- Lets warm air out through a row of vents in a robot's side wall, and keeps out the water jets of an IP55 test. 200 a year.
- Datum: middle of the row on the wall's inner face; sizes in mm.
- Vents: five slanted openings, 17 wide and 32 tall, at 39 pitch. Together they span 192 and reach 16 above and below the middle.
- Wall: 3 mm ASA, leaning 3° inward. It may not be drilled further.
- Wire gauze, 220 × 14, covers the air's way in from the electronics and is bonded on.
- Room: a frame stands 30 behind the wall; the wall's inner face is flat up to 26.7 above the middle, where it rounds into the roof's bevel.
- Water that enters must drain back through the vents by itself, with no part to renew.
- −20 to +50 °C; no load but its own weight.

A labyrinth of thin walls in one closed piece suits powder printing in PA12, and a 4 mm rim all round gives a face to bond to the wall.

Behind the vents stands a weir, 7 mm in. It rises 2.4 mm above their upper edge, so a level jet hits it. Spray that gets over must fall, pass under a second wall hung from the roof, and climb again to the gauze. Air takes the same three turns the other way. The gaps are 6 mm high over 214 mm, about 1,280 mm², roughly half the vents' area.

The floor falls toward the vents' sills, 12° from square to the wall; the wall's lean takes 3° of that, which leaves 9° from level. The weir would dam the water behind it, so it has a weep of 8 × 4 mm at each end, beyond the last vent. A jet square to the wall misses both, but with the weir alone one that slants by more than about 40° does not: it passes the last vent's rounded corner, 93 from the middle, and goes through the weep, which starts at 99 and 7 mm in. So a rib 1.6 mm thick stands beside each weep, on the side toward the middle, as high as the weir and reaching from it to 2 mm short of the wall. That bars every straight way in: a jet that slips past the rib's end is less than 5 mm deep where it meets the baffle's end wall, short of the weir. The water still drains round the rib's end.

Walls of 1.6 mm are enough without load. The whole is 26 mm deep, which clears the frame even with the wall's lean.

The model, in build123d:

```python
"""Vent baffle. A labyrinth behind the vents: air leaves through three turns, while a jet meets a wall, and spray that passes it must fall, and climb again.

The floor falls to the vents' sills. The weeps lie at the ends, beyond the last vents; a rib beside each keeps out a jet that slants along the wall. The origin lies on the shell's inner face, level with the vents' middle."""

import math
from build123d import *

SIDES = (-1, 1)
VENT_TALL = 32
BAFFLE_L, BAFFLE_DEEP, BAFFLE_TOP, BAFFLE_FALL = 222, 26, 26, 12  # its top from the vents' middle; its floor's fall in degrees, from square to the wall
BAFFLE_WALL, BAFFLE_RIM, BAFFLE_WAY, BAFFLE_SLOT, BAFFLE_WEEP = 1.6, 4, 7, 6, (8, 4)
BAFFLE_DRAIN = 2  # between the wall and the ribs beside the weeps


def lean(degrees):
    return math.tan(math.radians(degrees))


sill, fall, room = -VENT_TALL / 2, lean(BAFFLE_FALL), BAFFLE_L - 2 * BAFFLE_RIM
roof, back = BAFFLE_TOP - BAFFLE_WALL, BAFFLE_DEEP - BAFFLE_WALL
weir, curtain = BAFFLE_WAY, 2 * BAFFLE_WAY + BAFFLE_WALL  # how deep the two walls stand
across = Plane((0, 0, 0), x_dir=(0, 0, -1), z_dir=(1, 0, 0))  # x into the shell, y up
with BuildPart() as baffle:
    with BuildSketch(across):
        Polygon((0, sill - BAFFLE_RIM), (BAFFLE_DEEP, sill + BAFFLE_DEEP * fall - BAFFLE_WALL), (BAFFLE_DEEP, BAFFLE_TOP), (0, BAFFLE_TOP), align=None)
    extrude(amount=BAFFLE_L / 2, both=True)
    with BuildSketch(across):
        Polygon((0, sill), (back, sill + back * fall), (back, BAFFLE_TOP), (curtain + BAFFLE_WALL, BAFFLE_TOP), (curtain + BAFFLE_WALL, roof),
                (BAFFLE_WALL, roof), (BAFFLE_WALL, BAFFLE_TOP - BAFFLE_RIM), (0, BAFFLE_TOP - BAFFLE_RIM), align=None)
        with Locations((weir, roof - BAFFLE_SLOT)):
            Rectangle(BAFFLE_WALL, 2 * VENT_TALL, align=(Align.MIN, Align.MAX), mode=Mode.SUBTRACT)
        with Locations((curtain, sill + curtain * fall + BAFFLE_SLOT)):
            Rectangle(BAFFLE_WALL, 2 * VENT_TALL, align=(Align.MIN, Align.MIN), mode=Mode.SUBTRACT)
    extrude(amount=room / 2, both=True, mode=Mode.SUBTRACT)
    with Locations(*[Pos(s * (room - BAFFLE_WEEP[0]) / 2, sill) * Rot(BAFFLE_FALL, 0, 0) for s in SIDES]):
        Box(*BAFFLE_WEEP, curtain - 2, align=(Align.CENTER, Align.MIN, Align.MAX), mode=Mode.SUBTRACT)
    with Locations(*[(s * (room / 2 - BAFFLE_WEEP[0] - BAFFLE_WALL / 2), sill, -BAFFLE_DRAIN) for s in SIDES]):  # ribs that keep slanting jets from the weeps
        Box(BAFFLE_WALL, roof - BAFFLE_SLOT - sill, weir - BAFFLE_DRAIN, align=(Align.CENTER, Align.MIN, Align.MAX))

result = baffle.part
```
